A robot vacuum's dust bin is emptied through a port in its rear wall. When the bin is in place, the port faces a fixed duct, and this part seals the joint.

Centred on the port, width × height, mm:
- Port in the bin: 14 × 20.
- A rubber flap, 17 × 23.6 × 0.5, covers the port from outside and swings toward the duct.
- Duct: mouth 18.8 × 25.2 in a face of 24.8 × 31.2, which slopes back 0.6° above and below its middle.
- Gap between bin and duct: 2.1 at the top to 2.5 at the bottom, since the bin's wall leans 0.8° and the duct's face slopes.
- The notch that the part passes is 25.3 wide.
- The bin slides in from above and must not jam.
- Air is drawn at up to 0.1 bar; fine dust.
- 300,000 pieces yearly.

The gap isn't parallel, and the bin slides in sideways to the seal. A soft foam frame follows both, where solid rubber would need a tighter gap.

Cut from 3 mm sheet, the foam is squeezed 0.5 at the bottom and 0.9 at the top, or 17 to 30%. It keeps contact all round without pressing the bin hard.

The opening is 18.8 × 25.2, the same as the duct's mouth. That leaves at least 0.8 round the flap, so the flap can swing, and no foam edge stands in the air stream. The frame is 3 wide and its outside matches the duct's face at 24.8 × 31.2, which just passes the notch. Corners are rounded, 3 outside and 2 inside.

A flat frame needs only a steel-rule die. It is glued to the bin, so it comes out with the bin and can be wiped.

CAD program (CadQuery, mm):

```python
"""Port gasket."""

import cadquery as cq

EMPTY_MOUTH = (18.8, 25.2)
EMPTY_SEAL = 3


def plate(length, width, height, r):
    return (
        cq.Workplane("XY")
        .rect(length, width)
        .extrude(height)
        .edges("|Z")
        .fillet(r)
    )


gasket = plate(*[v + 2 * EMPTY_SEAL for v in EMPTY_MOUTH], 3, 3).cut(plate(*EMPTY_MOUTH, 3, 2))

result = gasket
```
